In a hydraulic crimping tool the far die rests against a removable pin that closes a two-pronged fork, and the user draws this pin by hand at every die change. From the fork's centre plane, 20 mm holes run from 17 to 31 mm on either side and end at flats 23 mm wide; the die bears on the pin between the prongs with 157 kN, at most 160 kN, for 5,000 crimps, and a knurled M12 nut, 22 mm across and 10 mm long, sits on one of the flats and must not work loose. The tool lives on damp sites, and 4,000 pins are needed a year.

Bending decides this pin: shear is only 160,000 / (2 × 308) = 260 MPa, while I estimate about 1,200 MPa in bending, still to be tested. So it is 42CrMo4, turned from bar, hardened through to 50 HRC, ground and blackened.

The shank is 19.95 mm, an easy sliding fit. Between the prongs it is 19.8 mm and widens again up to 26 mm from the centre. A straight shank would bear on the holes' inner edges as soon as it bent; this one lies along them.

The shank's shoulder ends 0.3 mm inside the far flat. The nut therefore clamps the prongs, and their spring keeps it tight. The 22 mm head fits the flat and covers the rim of the hole. An undercut under the head and a relief behind the thread, both with 0.6 mm radii, soften the notches.

CAD program (CadQuery, mm):

```python
"""Cross pin. The underside of the head is at z = 0."""

from math import radians, tan
import cadquery as cq

RELIEF_W = 3.15
SEAT_Y = 31
CROSS_SHANK = 19.95
CROSS_HEAD_D = 22
CROSS_HEAD_H = 6.5
CROSS_HEAD_R = 3
NUT_H = 10
WAIST_D, WAIST_Y, TAPER_Y = 19.8, 17, 26  # the bent pin bears along the holes, not on their inner edges
CROSS_THREAD = 12
CROSS_ROOT = 9.6
CROSS_SHOULDER = 0.3 - 2 * SEAT_Y
CROSS_L = 2 * SEAT_Y + NUT_H
CENTRE_DEPTH = 2  # 60 degree centre hole in the threaded end
CENTRE_D = 2 * CENTRE_DEPTH * tan(radians(30))

UNDERCUT_D = CROSS_SHANK - 0.6
UNDERCUT_R = 0.6

shoulder, root = CROSS_SHOULDER, CROSS_ROOT

pin = (
    cq.Workplane("XZ")
    # head
    .moveTo(0, CROSS_HEAD_H)
    .lineTo(CROSS_HEAD_D / 2 - CROSS_HEAD_R, CROSS_HEAD_H)
    .tangentArcPoint((CROSS_HEAD_R, -CROSS_HEAD_R))
    .lineTo(CROSS_HEAD_D / 2, 0)
    # DIN 509 E undercut
    .lineTo(UNDERCUT_D / 2 + UNDERCUT_R, 0)
    .tangentArcPoint((-UNDERCUT_R, -UNDERCUT_R))
    .lineTo(UNDERCUT_D / 2, -1.4)
    .lineTo(CROSS_SHANK / 2, -2.5)
    # shank with its waist
    .lineTo(CROSS_SHANK / 2, TAPER_Y - SEAT_Y)
    .lineTo(WAIST_D / 2, WAIST_Y - SEAT_Y)
    .lineTo(WAIST_D / 2, -WAIST_Y - SEAT_Y)
    .lineTo(CROSS_SHANK / 2, -TAPER_Y - SEAT_Y)
    .lineTo(CROSS_SHANK / 2, shoulder + 1)
    .lineTo(CROSS_SHANK / 2 - 1, shoulder)
    # thread relief
    .lineTo(root / 2 + UNDERCUT_R, shoulder)
    .tangentArcPoint((-UNDERCUT_R, -UNDERCUT_R))
    .lineTo(root / 2, shoulder - 1)
    .lineTo(CROSS_THREAD / 2, shoulder - RELIEF_W)
    # thread and centre hole
    .lineTo(CROSS_THREAD / 2, (CROSS_THREAD - root) / 2 - CROSS_L)
    .lineTo(root / 2, -CROSS_L)
    .lineTo(CENTRE_D / 2, -CROSS_L)
    .lineTo(0, CENTRE_DEPTH - CROSS_L)
    .close()
    .revolve(360, (0, 0, 0), (0, 1, 0))
)

result = pin
```
